- Sits between the inner rings of two 625 bearings that carry a feed screw, and sets their preload: 20 N, without play.
- Datum: the upper face of the lower inner ring. The upper ring's face is nominally 8 mm above.
- The outer rings bear on a housing shoulder, also 8 mm wide, with a 13 mm bore. Bearings and shoulder vary by hundredths from set to set.
- Shaft through it: 5 mm, ground. Inner rings: 8.5 mm across.
- A nut clamps the stack with about 1,000 N. The part turns at up to 1,200 rpm.
- 500 a year.

The length decides everything here. If the spacer is slightly shorter than the housing's shoulder, the nut draws the inner rings together and loads the balls. Hundredths matter, and each set of bearings differs, so each part's second end is faced to suit its own pair. The blank is parted off at 8.2 mm, since one of the nominal 8 mm would leave nothing to face off where a set needs a few hundredths more. Facing takes off about 0.2 mm, and a 0.2 mm chamfer would go with it, so the second end is chamfered afterwards. The program draws the finished part at its nominal 8 mm.

It is drilled and parted from free-cutting steel bar. An outside of 7.5 mm stays within the 8.5 mm inner rings, so it can't rub on the shields, and clears the housing's shoulder by 2.75 mm all round. The 5.1 mm bore slides over the shaft and leaves the centring to the bearings.

With 0.2 mm chamfers the end faces keep about 16 mm2, so 1,000 N gives 63 MPa. Steel takes that without settling; a plastic spacer would creep and lose the preload.

CAD program (CadQuery, mm):

```python
"""Bearing spacer."""

import cadquery as cq

HOUSING_L = 21.5
BEARING_W = 5
BEARING_Y = (3.5, HOUSING_L - BEARING_W)
SPACER_L = BEARING_Y[1] - BEARING_Y[0] - BEARING_W
SLEEVE_D = 7.5
SLEEVE_BORE = 5.1
SLEEVE_CHAMFER = 0.2
length = SPACER_L  # nominal, as finished: parted off at 8.2, faced to suit its bearings, then chamfered at that end

result = (
    cq.Workplane("XY")
    .circle(SLEEVE_D / 2)
    .circle(SLEEVE_BORE / 2)
    .extrude(length)
    .edges("%CIRCLE")
    .chamfer(SLEEVE_CHAMFER)
)
```
